- Fixed plug pin for one phase of a 12 kV voltage transformer truck. A sprung socket slides onto it when the truck is racked in.
- Datum: the front face of a copper bar, 40 × 10 mm with a Ø17 mm hole, on which the pin stands. Behind the bar is a cast-in insert, tapped M16 and 30 mm deep. The pin and the insert clamp the bar between them.
- The only access is from the front, along the pin's axis.
- Socket: made for a Ø35 mm pin, six fingers at about 15 N each. Fully in, its mouth stands 56 mm from the datum and its fingers touch 61 to 68 mm from it. At 88 mm its bore narrows to Ø32 mm.
- Current: 0.5 A through a fuse, and short surges to an arrester.
- Indoors, -5 to 40 °C, occasional dew.
- 1,800 a year.

The socket fixes the diameter at 35 mm, so the length and the way of clamping are what is left to choose. I make the pin 80 mm long. Its straight skin then ends 76 mm from the bar, 8 mm past the fingers' contact band, and its tip stops 8 mm short of the step in the socket. The 4 mm nose radius spreads the fingers as they arrive.

One M16 × 60 cap screw goes down the middle: 30 mm of foot, 10 mm of bar and 20 mm in the insert. Its Ø24 mm head sinks into a Ø25.5 mm counterbore, 50 mm deep, so nothing stands in the socket's way. The wall left round it is 4.75 mm. That is 451 mm² of copper, far more than 0.5 A needs.

It is turned from copper bar, and the seat is faced in a second chucking. Silver plating keeps the sliding contact conductive in damp air.

The model, in CadQuery:

```python
"""VT fixed contact."""

import cadquery as cq

VT_PIN_D = 35
PIN_L = 80
PIN_FOOT = 30

d = VT_PIN_D
nose = 4
counterbore = 25.5

pin = (
    cq.Workplane("XY")
    .circle(d / 2)
    .extrude(PIN_L)
    .faces(">Z")
    .edges()
    .fillet(nose)
    .faces(">Z")
    .workplane()
    .cboreHole(2 * 8.5, counterbore, PIN_L - PIN_FOOT)
)

result = pin
```
